People who pass the service door of a welding cell need to see whether the robot is welding. They stand metres from the arc and only glance in.

- The door has a clear polycarbonate pane, 4 mm thick, with an opening of 540 × 440 mm with 15 mm corner radii.
- The part covers this opening from the arc's side and is fixed to the pane with 4.8 mm blind rivets. These grip 7 to 10 mm in all and have 16 mm heads.
- The pane's rivet holes are 5.2 mm and can be placed to suit.
- It must filter arc light and resist a blow as well as the pane does.
- It absorbs light, and so runs up to 20 °C warmer than the pane.
- One per cell, 30 a year.

Red-tinted polycarbonate dims the light and is as tough as the pane. It does not replace a welder's shield, and its shade is to be tested on the arc. At the pane's own 4 mm, the two sheets together are 8 mm, within the rivets' grip. The sheet measures 600 × 500 mm and overlaps the opening by 30 mm all round, enough for the 16 mm heads. Corners of 30 mm radius leave nothing to lift or crack.

Six rivets stand 18 mm from the edges: one at each corner and one midway along the top and bottom. The sheet grows when warm. The two middle holes are 4.9 mm and locate it; the four corner holes are 5.5 mm. From a middle rivet to a corner is 282 mm, and 20 °C lengthens that by 282 × 65 × 10⁻⁶ × 20 = 0.37 mm. The play in both sheets' holes together is about 0.45 mm, so sideways the window is free. The two middle holes stand 464 mm apart, where it grows 0.60 mm against 0.3 mm of play, so at full heat it bows slightly.

It is cut from flat sheet, which needs no tooling.

CAD program (build123d, mm):

```python
"""Viewing window."""

import math
from functools import cache
from typing import NamedTuple
from build123d import *

PITCH = {3: 0.5, 4: 0.7, 5: 0.8, 6: 1, 8: 1.25, 10: 1.5, 12: 1.75, 16: 2, 20: 2.5}
LEAD_IN = 0.5
PX = (1, 0, 0)
PZ = (0, 0, 1)
PANE = 4
RIVET = 4.8
WINDOW = (600, 500)


class Holes(NamedTuple):
    """Like holes: their mouths, the way into the metal, diameter and depth.
    kind: "clear" (through), "tap" (blind), "tap through", "ream" (blind, for a dowel), "spot" (flat floor) or "seat" (flat floor, with a lead-in).
    travel: they are slots, and so much longer along x."""
    at: list
    way: tuple
    d: float
    depth: float
    kind: str = "clear"
    pitch: float = 0
    travel: float = 0

    @property
    def lead(self): return self.pitch or PITCH[self.d]


def sink(*groups):
    """Cuts groups of holes into the part that is being built."""
    for h in groups:
        r = h.d / 2
        side = [(r + LEAD_IN, 0), (r, LEAD_IN), (r, h.depth)] if h.kind == "seat" else [(r, 0), (r, h.depth)]
        if h.kind == "tap":  # the core drill goes three pitches on
            side += [(r - h.lead / 2, h.depth), (r - h.lead / 2, h.depth + 3 * h.lead)]
        if h.kind == "ream":
            side += [(r - 0.1, h.depth), (r - 0.1, h.depth + 0.5), (0.05, h.depth + 0.5 + (r - 0.1) / math.tan(math.radians(59)))]
        tool = Solid.revolve(Face(Wire.make_polygon([(u, 0, w) for u, w in [(0, 0), *side, (0, side[-1][1])]])), 360, Axis.Z)
        if h.travel:
            middle = Face(Wire.make_polygon([(-h.travel / 2, u, w) for u, w in [*side, *((-u, w) for u, w in side[::-1])]]))
            tool = Solid.extrude(middle, (h.travel, 0, 0)) + [tool.moved(Pos(x, 0, 0)) for x in about(h.travel)]
        add([tool.moved(Location(Plane(p, x_dir=PX if h.travel else None, z_dir=h.way))) for p in h.at], mode=Mode.SUBTRACT)


def block(x, y, z, r=0, axis=Axis.Z, mode=Mode.ADD):
    """A block between the given limits, its edges along axis rounded by r."""
    solid = Solid.make_box(abs(x[1] - x[0]), abs(y[1] - y[0]), abs(z[1] - z[0]), Plane((min(x), min(y), min(z))))
    add(solid.fillet(r, solid.edges().filter_by(axis)) if r else solid, mode=mode)


def about(size, middle=0):
    return middle - size / 2, middle + size / 2


def fixed_points(spots):
    """The two rivets nearest a pane's middle fill their holes; round the others it is free to grow."""
    middle = sum(map(Vector, spots), Vector()) / len(spots)
    return sorted(spots, key=lambda p: round((Vector(p) - middle).length))[:2]


def rivet_cuts(spots, wide, thick=PANE):
    return Holes(fixed := fixed_points(spots), PZ, RIVET + 0.1, thick), Holes([p for p in spots if p not in fixed], PZ, wide, thick)


def rivet_holes(spots, wide):
    sink(*rivet_cuts(spots, wide))


WINDOW_RIVETS = [(x * (WINDOW[0] / 2 - 18), y * (WINDOW[1] / 2 - 18), 0) for x in (-1, 0, 1) for y in (-1, 1)]


@cache
def make_window():
    with BuildPart() as window:
        block(about(WINDOW[0]), about(WINDOW[1]), (0, PANE), 30)
        rivet_holes(WINDOW_RIVETS, 5.5)
    return window.part


result = make_window()
```
